This housing carries a robot arm's shoulder drive on an upright carriage. Datum: shoulder axis y; z away from the carriage, x down.

- Foot plane z = −410. M20 screws, 40 kN each, at (x, y) (±236, −303), (±236, 110), (±125, 250); 16 mm pins at (236, −270), (236, 80).
- Reducer on y = 52: pilot 300 H7, 28 mm deep; 18 M12 on 362 mm.
- Motor on y = −10, facing away: 174 mm square, 238 mm long, pilot 114.3; four M12 on 200 mm. Its sockets reach 143 mm from the axis, toward the carriage. It is fitted along the axis.
- Cable guide on y = 262: 70 mm bore at z = −300, four M8 on a 76 mm square.
- Two leads of the rail motor, which drives the carriage: 13 and 9 mm, through the housing's back and front walls at z = −348, in grommets for 38 mm holes.
- Two M12 crash buffers, 40 mm long, at radius 262, y = 78; contact faces −126° and +154° from z, positive toward x.
- Peak 9.5 kN m; a crash gives 90 kN on one buffer.
- Cover and connector panel are made to suit. IP54. 150 a year. Large seats cannot be bored.

Motor room, cable tunnel, feet and crash stops belong in one piece, so I cast it in ductile iron. At 150 a year that means sand, moulded between cores, which lets the walls stand without draft.

The general wall is 12 mm. The reducer sits on a 400 mm disc. The feet are 38 mm thick, including pads 4 mm high under the screws and pins, so only small faces are machined there.

A crash puts 90 kN × 0.262 m = 23.6 kN m on the feet. The hardest-pulled corner screw sees about 22 kN, against 40 kN of preload. Each buffer stands on a cast buttress 52 mm wide.

The back is cut off at 40° for the cover, which leaves the motor a straight way in. A side opening takes the connector panel, and the 70 mm tunnel leads the cables out beside the arm. The reducer and motor seats are jig-ground to H7 in one holding, so they share an axis.

CAD program (CadQuery, mm):

```python
"""Base. Its seats for reducer and motor are wider than the boring head: they are jig-ground to H7 in one holding"""

import math
import cadquery as cq

J2_STAND = 410  # carriage face to J2
SPAN_J2 = 261
MIDDLE_J2 = -2  # midway between the base's two flanks
DOWEL, GAUGE_PIN = 16, 6
CORD, GROOVE_WIDTH, GROOVE_DEPTH = 2, 2.7, 1.6  # O-rings on faces, squeezed 20%
LEAD = 0.8
PITCH = {6: 1, 8: 1.25, 10: 1.5, 12: 1.75}
TAP_DRILL = {6: 5, 8: 6.8, 10: 8.5, 12: 10.2}
FOOT_CLEARANCE = 22
POINT = 0.3  # a 118 degree drill's point, in diameters


def polar(radius, angle):
    return radius * math.cos(math.radians(angle)), radius * math.sin(math.radians(angle))


def both(half):
    """An outline or pattern from its half, mirrored in its first coordinate."""
    return [*half, *[(-u, v) for u, v in reversed(half) if u]]


def drilled(mouths, diameter, depth, thread=0, thread_depth=0):
    """Drilled holes at the points of a workplane that faces out of the piece; with thread, tapped that deep."""
    profile = [(0, 0)]
    if thread:
        profile += [(thread / 2, 0), (thread / 2, -thread_depth)]
    profile += [(diameter / 2, -thread_depth), (diameter / 2, -depth), (0, -depth - POINT * diameter)]
    drill = cq.Workplane("XZ").polyline(profile).close().revolve(360, (0, 0), (0, 1)).val()
    return mouths.eachpoint(lambda at: drill.moved(at), True)


def tapped(mouths, size, depth):
    return drilled(mouths, TAP_DRILL[size], depth + 2 * PITCH[size], size, depth)


PLUG, PLUG_PITCH = 8, 1  # DIN 906, as long as it is thick
MOTOR_PILOT, MOTOR_BOLT_CIRCLE = 114.3, 200
FOOT_THICK = 38
FEET = [(-236, -303), (-236, 110), (236, -303), (236, 110), (-125, 250), (125, 250)]
BASE_PINS = [(236, -270), (236, 80)]
BASE_HALF, BASE_WALL, BASE_RIM, BASE_RIM_THICK, BASE_PAD = 198, 12, 26, 14, 4
DISC, DISC_BACK, J2_FACE, DISC_STEP, DISC_STEP_Y = 400, 16, 52, 324, 10
J2_PILOT = 300
J2_PILOT_FLOOR = 24
J2_MOTOR_FACE = -10
J2_MOTOR_PAD = 220
J2_MOTOR_RING = 115
SLANT = 40  # of the motor cover's seat
COVER_SEAT = cq.Plane(origin=(0, 3, 100), xDir=(1, 0, 0), normal=(0, *polar(1, 180 - SLANT)))
SEAT_OUTLINE = [(118, 11), (BASE_HALF, -195), (BASE_HALF, -425), (78, -482)]
SEAT_OPENING = both([(96, -22), (BASE_HALF - BASE_RIM, -205), (BASE_HALF - BASE_RIM, -405), (70, -452)])
COVER_THREAD = 12
FOOT_PLATE = both([(70, -314), (150, -339), (272, -339), (272, -258), (BASE_HALF + 1, -248), (BASE_HALF + 1, 58), (272, 72), (272, 132), (168, 136), (158, 280), (90, 280), (72, 246)])
FOOT_PAD = 42
TUNNEL_HALF, TUNNEL_TOP, TUNNEL_Z, TUNNEL_BORE, GUIDE_FACE = 55, -245, -300, 70, 262
PANEL_OUTLINE = [(-18, -362), (-18, -85), (-110, -85), (-250, -250), (-250, -362)]
PANEL_FACE, PANEL_RIM = -BASE_HALF - 4, 22
PANEL_THREAD = 11  # its depth: the holes stay blind in the wall
GROMMET = 38
BASE_FLOOR, PIN_PAD = -J2_STAND, 26
STOP_ANGLES = (7, 25)
J2_BUFFER = (44, 40, 12)
J2_BUFFER_RADIUS = 262
J2_BUFFER_Y = 78
J2_MARGIN = 0.5
BUTTRESS, BUTTRESS_WIDTH = [(23, 0), (23, -30), (-32, -125), (-45, -125), (-45, 0)], 52  # from the buffer's axis and its seat
J2_STOPS = [
    cq.Location((0, 0, 0), (0, 1, 0), MIDDLE_J2 + side * (SPAN_J2 / 2 + J2_MARGIN) + angle)
    * cq.Location((side * J2_BUFFER[1], J2_BUFFER_Y, J2_BUFFER_RADIUS))
    * cq.Location((0, 0, 0), (0, 1, 0), -side * 90)
    for side, angle in zip((-1, 1), STOP_ANGLES)
]
J2_COVER_SCREWS = both([(35, 0), (104, 0), (144, -105), (184, -207), (184, -309), (184, -411), (64, -468)])
PANEL_SCREWS = [(-28, -352), (-28, -224), (-28, -95), (-106, -95), (-173, -174), (-240, -254), (-240, -352), (-134, -352)]
DISC_SPOTS = [polar(145, 90 + 22.5 * (k - 1.5)) for k in range(4)]
EARTH_SPOT = (0, -102)  # on the bare motor face
BASE_EYES = [(-171, -310), (171, -310), (200, 90), (-200, 90)]

top, shoulder, hip, toe = [COVER_SEAT.toWorldCoords(corner) for corner in SEAT_OUTLINE]
GROMMETS = [(35, toe.y, -348), (115, J2_FACE - 1, -348)]  # for the rail motor's leads


def base_wedge(inset=0, rim=0, back=J2_FACE - 1):
    """The housing of the J2 motor, or with inset the room in it."""
    floor = BASE_FLOOR + BASE_PAD + BASE_WALL if inset else BASE_FLOOR + 20
    plan = (
        cq.Workplane("XY", origin=(0, 0, floor))
        .polyline(both([(toe.x, toe.y), (hip.x, hip.y), (hip.x, back + inset)]))
        .close()
    )
    if inset:
        plan = plan.offset2D(-inset, "intersection")
    wedge = plan.extrude(top.z - floor).edges("|Z").fillet(8)
    facet = cq.Plane(origin=shoulder, xDir=(0, 1, 0), normal=(top.z - shoulder.z, 0, shoulder.x - top.x))
    corner = cq.Workplane(facet).workplane(offset=-inset).rect(1000, 1000).extrude(200)
    above = cq.Workplane(COVER_SEAT).workplane(offset=-rim).rect(1200, 1200).extrude(400)
    return wedge.cut(corner).cut(corner.mirror("YZ")).cut(above)


def base_room():
    disc_depth = J2_FACE - DISC_STEP_Y + 2
    opening = (
        cq.Workplane(COVER_SEAT)
        .workplane(offset=5)
        .polyline(SEAT_OPENING)
        .close()
        .extrude(-BASE_RIM_THICK - 6)
        .edges(cq.selectors.ParallelDirSelector(COVER_SEAT.zDir))
        .fillet(12)
    )
    motor_pad = (
        cq.Workplane("XZ", origin=(0, J2_FACE, 0))
        .circle((J2_MOTOR_PAD + 10) / 2)
        .extrude(J2_FACE - J2_MOTOR_FACE)
    )
    motor_room = (
        cq.Workplane("XZ", origin=(0, J2_MOTOR_FACE, -1))
        .rect(184, 182)
        .extrude(J2_MOTOR_FACE + 200)
        .edges("|Y")
        .fillet(10)
    )
    panel_opening = (
        cq.Workplane("YZ", origin=(PANEL_FACE - 5, 0, 0))
        .polyline(PANEL_OUTLINE)
        .close()
        .offset2D(-PANEL_RIM, "intersection")
        .extrude(BASE_WALL + 2 - BASE_HALF - PANEL_FACE + 5)
        .edges("|X")
        .fillet(10)
    )
    tunnel_bore = (
        cq.Workplane("XZ", origin=(0, GUIDE_FACE + 5, TUNNEL_Z))
        .circle(TUNNEL_BORE / 2)
        .extrude(GUIDE_FACE + 5)
    )
    room = (
        base_wedge(BASE_WALL, BASE_RIM_THICK, J2_FACE - 18)
        .cut(cq.Workplane("XZ", origin=(0, J2_FACE, 0)).circle(175).extrude(disc_depth))
        .cut(cq.Workplane("XZ", origin=(0, J2_FACE, 65)).rect(500, 170).extrude(disc_depth))
        .union(opening)
        .cut(motor_pad)
        .union(motor_room)
        .union(panel_opening)
        .union(tunnel_bore)
    )
    for place in GROMMETS:
        room = room.union(cq.Workplane("XZ", origin=place).circle(GROMMET / 2).extrude(2 * BASE_WALL, both=True))
    return room


def base_casting():
    """Moulded between cores, so its walls stand without draft."""
    lug = (
        cq.Workplane("YZ")
        .polyline(BUTTRESS)
        .close()
        .extrude(BUTTRESS_WIDTH / 2, both=True)
        .edges("|X")
        .fillet(1)
        .val()
    )
    disc = (
        cq.Workplane("XY")
        .polyline([
            (0, DISC_STEP_Y),
            (DISC_STEP / 2 - 4, DISC_STEP_Y),
            (DISC_STEP / 2, DISC_BACK),
            (DISC / 2 - 3, DISC_BACK),
            (DISC / 2, DISC_BACK + 3),
            (DISC / 2, J2_FACE),
            (0, J2_FACE),
        ])
        .close()
        .revolve(360, (0, 0), (0, 1))
    )
    foot = (
        cq.Workplane("XY", origin=(0, 0, BASE_FLOOR + BASE_PAD))
        .polyline(FOOT_PLATE)
        .close()
        .extrude(FOOT_THICK - BASE_PAD)
        .edges("|Z")
        .fillet(14)
    )
    underside = cq.Workplane("XY", origin=(0, 0, BASE_FLOOR))
    foot_pads = underside.pushPoints(FEET).circle(FOOT_PAD / 2).extrude(BASE_PAD)
    pin_pads = (
        cq.Workplane("XY", origin=(0, 0, BASE_FLOOR))
        .pushPoints(BASE_PINS)
        .circle(PIN_PAD / 2)
        .extrude(BASE_PAD)
    )
    tunnel = (
        cq.Workplane("XZ", origin=(0, GUIDE_FACE, (BASE_FLOOR + 10 + TUNNEL_TOP) / 2))
        .rect(2 * TUNNEL_HALF, TUNNEL_TOP - BASE_FLOOR - 10)
        .extrude(GUIDE_FACE - J2_FACE + 5)
        .edges("|Y")
        .fillet(12)
    )
    panel_seat = (
        cq.Workplane("YZ", origin=(PANEL_FACE, 0, 0))
        .polyline(PANEL_OUTLINE)
        .close()
        .extrude(2 - BASE_HALF - PANEL_FACE)
        .edges("|X")
        .fillet(8)
    )
    return (
        disc.union(base_wedge())
        .union(foot)
        .union(foot_pads)
        .union(pin_pads)
        .union(cq.Workplane("XY").pushPoints(J2_STOPS).eachpoint(lambda at: lug.moved(at), True))
        .union(tunnel)
        .union(panel_seat)
        .cut(base_room())
    )


# a bore with a lead-in at its mouth
pilot_seat = (
    cq.Workplane("XY")
    .polyline([
        (0, J2_FACE),
        (J2_PILOT / 2 + LEAD, J2_FACE),
        (J2_PILOT / 2, J2_FACE - LEAD),
        (J2_PILOT / 2, J2_PILOT_FLOOR),
        (0, J2_PILOT_FLOOR),
    ])
    .close()
    .revolve(360, (0, 0), (0, 1))
)
motor_seat = (
    cq.Workplane("XZ", origin=(0, J2_PILOT_FLOOR, 0))
    .circle(MOTOR_PILOT / 2)
    .extrude(J2_PILOT_FLOOR - J2_MOTOR_FACE)
)
motor_groove = (
    cq.Workplane("XZ", origin=(0, J2_MOTOR_FACE + GROOVE_DEPTH, 0))
    .circle((J2_MOTOR_RING + CORD + GROOVE_WIDTH) / 2)
    .extrude(GROOVE_DEPTH)
)
foot_holes = (
    cq.Workplane("XY", origin=(0, 0, BASE_FLOOR))
    .pushPoints(FEET)
    .circle(FOOT_CLEARANCE / 2)
    .extrude(FOOT_THICK)
)
pin_holes = (
    cq.Workplane("XY", origin=(0, 0, BASE_FLOOR))
    .pushPoints(BASE_PINS)
    .circle(DOWEL / 2)
    .extrude(FOOT_THICK)
)
nipple_hole = (
    cq.Workplane("XZ", origin=(0, J2_PILOT_FLOOR, 126))
    .circle(3)
    .extrude(J2_PILOT_FLOOR - DISC_STEP_Y)
)

cover_seat = cq.Workplane(COVER_SEAT)
case_face = cq.Workplane("ZX", origin=(0, J2_FACE, 0))
motor_face = cq.Workplane("XZ", origin=(0, J2_MOTOR_FACE, 0))
guide_face = cq.Workplane("ZX", origin=(0, GUIDE_FACE, TUNNEL_Z))
panel_face = cq.Workplane("ZY", origin=(PANEL_FACE, 0, 0))
disc_step = cq.Workplane("XZ", origin=(0, DISC_STEP_Y, 0))
foot_top = cq.Workplane("XY", origin=(0, 0, BASE_FLOOR + FOOT_THICK))

BASE_HOLES = [
    tapped(cover_seat.pushPoints(J2_COVER_SCREWS), 6, COVER_THREAD),
    tapped(case_face.polarArray(181, 0, 360, 18), 12, J2_FACE - DISC_BACK + 4),
    tapped(motor_face.polarArray(MOTOR_BOLT_CIRCLE / 2, 45, 360, 4), 12, 21),
    tapped(guide_face.rarray(76, 76, 2, 2), 8, 19),
    tapped(panel_face.pushPoints([(z, y) for y, z in PANEL_SCREWS]), 6, PANEL_THREAD),
    drilled(disc_step.pushPoints(DISC_SPOTS[-1:]), PLUG - PLUG_PITCH, J2_PILOT_FLOOR - DISC_STEP_Y, PLUG, PLUG + 3),
    tapped(foot_top.pushPoints(BASE_EYES), 10, 18),
    tapped(motor_face.pushPoints([EARTH_SPOT]), 6, 11),
    tapped(disc_step.pushPoints(DISC_SPOTS[:-1]), 6, 7),
    tapped(cq.Workplane("XY").pushPoints(J2_STOPS), J2_BUFFER[2], 2 * J2_BUFFER[2] - 2),
    drilled(cq.Workplane("ZY", origin=(-DISC / 2, 36, 0)), GAUGE_PIN, GAUGE_PIN),
]

base = (
    base_casting()
    .cut(pilot_seat)
    .cut(motor_seat)
    .cut(motor_groove)
    .cut(foot_holes)
    .cut(pin_holes)
    .cut(nipple_hole)
)
for holes in BASE_HOLES:
    base = base.cut(holes)

result = base
```
